Please design the cross bar that closes the hub end of a drone's battery holder. Use its centre as the origin: y along the bar, z up.

- Side webs, 2 mm sheet, stand at y ±60.5, with M4 screws at z ±22.
- Plates lie above and below at z ±41, with M4 screws at y ±36. The battery's head rests on the upper plate along the two webs; its rounded end stays clear of the plate over this bar.
- A plastic guide, 15 mm wide, stands on the battery's side at y 10. It is held by two M4 screws from behind, at z ±20.
- The webs' and plates' screws lie in one upright plane, 5 mm from the battery's end.

The battery weighs 14 kg, and half of it comes down at this end of the holder, at up to 9 g in a hard landing: 620 N. The drone has a left and a right holder, mirrored, and I want one bar for both. Wet, outdoor use. 300 bars a year.

This is a flat block with holes, so it is sawn from 6061 flat bar, 8 x 82 x 121 mm, then drilled and tapped. Its full height fills the space between the plates and keeps them apart. The battery's load passes from the upper plate mainly into the webs' top edges, beside the bar's ends.

The thickness follows from the threads: M4 in the ends and edges leaves 2 mm of metal on each side. There are four threads in the ends for the webs and four in the edges for the plates, each 10 mm deep. Even if all 620 N of a 9 g landing reached the bar, the four end screws would take only 155 N each.

Two 4.5 mm clearance holes at y 10 pass the guide's screws. All other holes are symmetrical, so the bar turned over fits the opposite holder. Two 25 mm holes at y ±42 save mass, and stay clear of every thread.

The part in FreeCAD (millimetres):

```python
"""Inner bar. About its middle; turned over, it serves the other holder."""

import FreeCAD as App
import Part
from FreeCAD import Vector

TAP = {3: (0.5, 2.5), 4: (0.7, 3.3), 5: (0.8, 4.2), 6: (1, 5), 8: (1.25, 6.8), 10: (1.5, 8.5)}  # metric coarse: pitch, tap drill
CLEAR = {3: 3.4, 4: 4.5, 5: 5.5, 6: 6.6, 8: 9}
FORK_H = 82
WING_SCREW_Y = 36
PACK_X = 513
PACK_FEET = 234
PACK_L = 116
RUNNER_Y = 10
RUNNER_SCREWS = (-20, 20)
BEAM_Y = PACK_L / 2 + 2.5
BAR, BAR_PLAY, BAR_THREAD, BAR_HOLES = (8, FORK_H), 1, 10, (25, 42)  # thickness, height; lightening holes: diameter, distance from the middle
BAR_OUT = PACK_FEET / 2 + BAR_PLAY + BAR[0] / 2
INNER_X, OUTER_X = PACK_X - BAR_OUT, PACK_X + BAR_OUT
BAR_SCREWS = [(x, z) for x in (INNER_X, OUTER_X) for z in (-22, 22)]  # x from the drone's centre, z from the bar's middle


def bore(d, depth, start, down):
    """A hole from the start point, along down."""
    return Part.makeCylinder(d / 2, depth, start, down)


def tapped(d, depth, start, down):
    """A blind metric thread from the start point, along down, with its drilling."""
    return bore(d, depth, start, down).fuse(bore(TAP[d][1], depth + 2 * TAP[d][0], start, down))


BAR_ENDS = [(Vector(0, side * BEAM_Y, z), Vector(0, -side, 0)) for x, z in BAR_SCREWS[:2] for side in (-1, 1)]
BAR_EDGES = [(Vector(0, y, side * BAR[1] / 2), Vector(0, 0, -side)) for side in (1, -1) for y in (-WING_SCREW_Y, WING_SCREW_Y)]

bar = Part.makeBox(BAR[0], 2 * BEAM_Y, BAR[1], Vector(-BAR[0] / 2, -BEAM_Y, -BAR[1] / 2))
for start, down in BAR_ENDS + BAR_EDGES:
    bar = bar.cut(tapped(4, BAR_THREAD, start, down))
for side in (-1, 1):
    bar = bar.cut(bore(BAR_HOLES[0], BAR[0], Vector(BAR[0] / 2, side * BAR_HOLES[1], 0), Vector(-1, 0, 0)))
for z in RUNNER_SCREWS:
    bar = bar.cut(bore(CLEAR[4], BAR[0], Vector(BAR[0] / 2, RUNNER_Y, z), Vector(-1, 0, 0)))

result = bar.removeSplitter()
Part.show(result)
```
